This piece guides the left edge of a sliding cover inside the hood of a bench reagent dispenser, and stops the cover when it is pulled shut. Sizes in mm: x from the instrument's middle, y from its front, z from the bench.

- Cover: its skirt has its outer face at x -128.5, is 3 thick and ends at z 191. A lug at y 192 to 199 hangs down to z 188. From this shut position the cover slides back by 114. A foam pad on the far side pushes it left.
- Hood: two bosses, 6 across with 2.4 holes, end at z 198, x -134.5, y 200 and 285. The front wall's inside is at y 152.2.
- The lift arm reaches x -119.5.

Someone pressing on the cover's front edge loads the guide's front end with 19.5 N downward. The stop takes 30 N. It must slide without grease. Quantity: 500 a year.

Sliding without grease points to acetal. I mill the guide from bar, as its shape needs only straight cuts and a few holes.

It is a rail 143 mm long, 16 mm wide and 15 mm high that hangs from the two bosses. A wall at x -128.6 leaves the skirt 0.1 mm, and a ledge at z 191 carries it. The ledge ends at x -123, 3.5 mm short of the lift arm.

Behind y 192 the ledge drops by 3 mm. The cover's lug runs in this lower part, and the step is its stop. A cutter would leave a round corner there that the lug could ride up on, so a pass with a 4 mm cutter clears the corner. It runs along the step, at y 194 and down to z 188, until the cutter's centre is at x -128.6. This cuts 2 mm into the wall and leaves the step flat across the whole lug, so 30 N gives 30/(3 x 3) = 3.3 MPa.

A plain 4 mm hole, centred 1 mm off both wall and step, would clear the corner too, but take most of the stop. It would cut the step away as far as x -125.87, and the lug, pushed against the wall, ends at x -125.6. So only 0.27 mm of its 3 mm width would bear, and 30 N would give 30/(0.27 x 3) = 37 MPa on an edge that a small error in hole or skirt removes.

The front end stands 47 mm ahead of the first screw. At that screw's hole the wall alone, 7.2 x 15 mm net, sees 19.5 x 47/(7.2 x 15²/6) = 3.4 MPa, little for acetal.

The model, in build123d:

```python
"""Left guide. x is from the line of its screws (x -134.5 in the instrument), y from the instrument's front, z from the guide's underside (z 183)."""

from math import radians, tan
from build123d import *

Z = Vector(0, 0, 1)
CUT = Mode.SUBTRACT
COVER_X = (-128.5, -13)
COVER_Y = (20, 199)
COVER_SKIRT_Z = 191
COVER_LUG_Z = 188
COVER_LUG = 7
GUIDE_Y = (153, 296)
GUIDE_H = 15
GUIDE_SCREW_Y = (200, 285)
LEFT_GUIDE = (-134.5, 183)
GUIDE_PLAY = (0.1, 0.1)


def rect(x0, x1, y0, y1, r=0, mode=Mode.ADD):
    with Locations(((x0 + x1) / 2, (y0 + y1) / 2)):
        RectangleRounded(x1 - x0, y1 - y0, r, mode=mode) if r else Rectangle(x1 - x0, y1 - y0, mode=mode)


def block(x0, x1, y0, y1, z0, z1, r=0, taper=0, mode=Mode.ADD):
    """Extrudes a rectangle with corners r from z0 to z1."""
    with BuildSketch(Plane.XY.offset(z0)) as sketch:
        rect(x0, x1, y0, y1, r)
    return extrude(sketch.sketch, z1 - z0, taper=taper, mode=mode)


def aim(point, way=Z):
    return Location(Plane(tuple(Vector(point)), z_dir=way))


def pegs(points, d, length, way=Z, taper=0, mode=Mode.ADD):
    """Round bosses that run from the points along way."""
    with Locations(*(aim(p, way) for p in points)):
        size = (Align.CENTER, Align.CENTER, Align.MIN)
        if taper:
            Cone(d / 2, d / 2 - length * tan(radians(taper)), length, align=size, mode=mode)
        else:
            Cylinder(d / 2, length, align=size, mode=mode)


def holes(points, d, depth, way=Z, taper=0):
    pegs(points, d, depth, way, taper, CUT)


(x, z), wall = LEFT_GUIDE, COVER_X[0] - GUIDE_PLAY[0] - LEFT_GUIDE[0]
with BuildPart() as guide:
    block(-4.5, 11.5, *GUIDE_Y, 0, GUIDE_H)
    block(wall, 12, *GUIDE_Y, COVER_SKIRT_Z - z, GUIDE_H, mode=CUT)
    block(wall, 20, COVER_Y[1] - COVER_LUG, 320, COVER_LUG_Z - z, GUIDE_H, mode=CUT)
    holes([(wall, COVER_Y[1] - COVER_LUG + 2, COVER_LUG_Z - z)], 4, GUIDE_H)  # end of the cutter's pass along the step, which stays flat across the lug
    holes([(0, y, 0) for y in GUIDE_SCREW_Y], 3.2, GUIDE_H)

result = guide.part
```
